- A robot arm's cable harness runs through hollow castings and has to be held once in each link. This part is what it is tied to in five of the six.
- Datum: the top of a cast boss, 11 mm across, with one M4 thread in its middle.
- The harness, 11 to 15 mm thick, passes above the boss's level with its centre line 16 mm to the side. It is to be held about 10 mm further along than the boss.
- An ordinary cable tie goes round it and must not slip off the end.
- Load: a fitter's tug, taken as 50 N.
- The harness twists and rubs here with every move of the arm.
- Inside a closed casting, some oil. 3,000 a year.

The harness misses the boss by 16 mm, so the part is a flat arm with a tongue at its end that lies along the harness. Nothing needs a bend, and laser-cut 3 mm stainless sheet does it without any coating that could rub off. Tumbling rounds the edges, since a sharp one would chafe the leads.

The arm is 11 mm wide, as wide as the boss, with a 4.5 mm hole for the screw. The tongue is 5 mm wide and leaves 8.5 mm of length for the tie. Its end widens to 8 mm, so the tie can't slide off.

A 50 N tug at that end bends the tongue's root with 50 × 8.5 / 7.5 = 57 MPa, about a quarter of what the steel yields at.

The part in CadQuery (millimetres):

```python
"""Cable bridge. The harness is tied to its tongue, whose wider end keeps the tie on"""

import cadquery as cq

CLEAR = {2: 2.4, 2.5: 2.9, 3: 3.4, 4: 4.5, 5: 5.5, 6: 6.6, 12: 14}
BRIDGE_REACH, BRIDGE_W, BRIDGE_T, TONGUE = 16, 11, 3, 10

tongue = (
    cq.Workplane("XY")
    .center(BRIDGE_REACH, TONGUE - 1)
    .rect(5, 12)
    .extrude(BRIDGE_T)
)
tongue_end = (
    cq.Workplane("XY")
    .center(BRIDGE_REACH, TONGUE + 5.5)
    .rect(8, 3)
    .extrude(BRIDGE_T)
    .edges("|Z")
    .fillet(1)
)

bridge = (
    cq.Workplane("XY")
    .center(BRIDGE_REACH / 2, 0)
    .rect(BRIDGE_REACH + BRIDGE_W, BRIDGE_W)
    .extrude(BRIDGE_T)
    .edges("|Z")
    .fillet(2)
    .union(tongue)
    .union(tongue_end)
    .faces(">Z")
    .workplane(origin=(0, 0, 0))
    .hole(CLEAR[4])
)

result = bridge
```
